Washable wiping cloth for the underside of a robot vacuum's water tank.

- Datum: the robot's centre on the floor, y forward, mm.
- Tank: underside 4 above the floor. It is 203 wide from y -29.5 back to -88, widens to 263 near y -125, then closes in a curve that ends at y -188.5.
- Two strips of hook-and-loop tape, 170 by 20, at y -48 and -148, hold the cloth; the loop strips are sewn to it. Mated, the tapes are 2.5 thick, and they lie in channels 1.5 deep in the tank's underside.
- Six felt wicks, 6 across, at y -75, x ±18, ±54 and ±86, end 2.5 above the floor and must touch it.
- A sewn binding 3.5 wide goes round the edge and may reach 1 beyond the tank.
- The wheels (x beyond ±110, back to y -51) and two floor sensors at (±130, -90), 20 by 7, stay uncovered.
- It must wipe at least 230 wide. 50,000 a year.

Wiping width and the two floor sensors pull against each other. The cloth therefore stays narrow, 204 wide, between the wheels and past the sensors, and spreads to 264 only behind them. Its outline follows the tank's in smooth arcs behind; at the front it has two corners of radius 5.5, round which the binding must be eased.

It is cut 0.5 inside the finished edge, which is the thickness of the binding tape. Cut back by the binding's full width of 3.5, it would leave no cloth in the binding to be sewn, and a tape folded over that edge would end 2 inside the tank's edge instead of 1 beyond it. The binding now holds 3 of cloth, the pad reaches 1 beyond the tank all round, and the tank's hard edge doesn't meet skirting boards first.

The binding's designer is asked for a tape 0.5 thick, folded over the cloth's edge so that it covers 3 of each face, which with the fold's 0.5 makes the binding 3.5 wide. With the cloth pressed to 3, the bound edge is 3 + 2 x 0.5 = 4 thick, which is the room under the tank.

The material is a microfibre fabric, which soaks up water and survives washing. Pressed by the floor it is 3 thick, so the wicks' ends at 2.5 sink 0.5 into it and keep feeding it while the robot moves. 

The flat outline has no holes or slits. A steel-rule die cuts it from the roll in one stroke.

CAD program (CadQuery, mm):

```python
"""Mop pad."""

import math

import cadquery as cq

PAD_Y, PAD_X, PAD_T, BINDING_T = (-189.5, -28.5), 102.5, 3, 0.5  # the binding's tape is folded over the cloth's edge
PAD_EDGE = [(96, -166.5), (130.5, -132), (125, -106.5), (107, -95), (PAD_X, -88)]
CORNER_R = 6


def mop_outline(inset=0.0):
    # the front arc leaves the centre line square to it
    x, y = PAD_EDGE[0][0], PAD_EDGE[0][1] - PAD_Y[0]
    radius, half_angle = (x**2 + y**2) / (2 * y), math.atan2(y, x)
    middle = (radius * math.sin(half_angle), PAD_Y[0] + radius * (1 - math.cos(half_angle)))

    plan = cq.Workplane("XY").moveTo(0, PAD_Y[0]).threePointArc(middle, PAD_EDGE[0])
    for point in PAD_EDGE[1:]:
        plan = plan.tangentArcPoint(point, relative=False)
    plan = (
        plan.lineTo(PAD_X, PAD_Y[1] - CORNER_R)
        .tangentArcPoint((PAD_X - CORNER_R, PAD_Y[1]), relative=False)
        .lineTo(0, PAD_Y[1])
        .mirrorY()
    )
    return plan.offset2D(-inset) if inset else plan


result = mop_outline(BINDING_T).extrude(PAD_T)
```
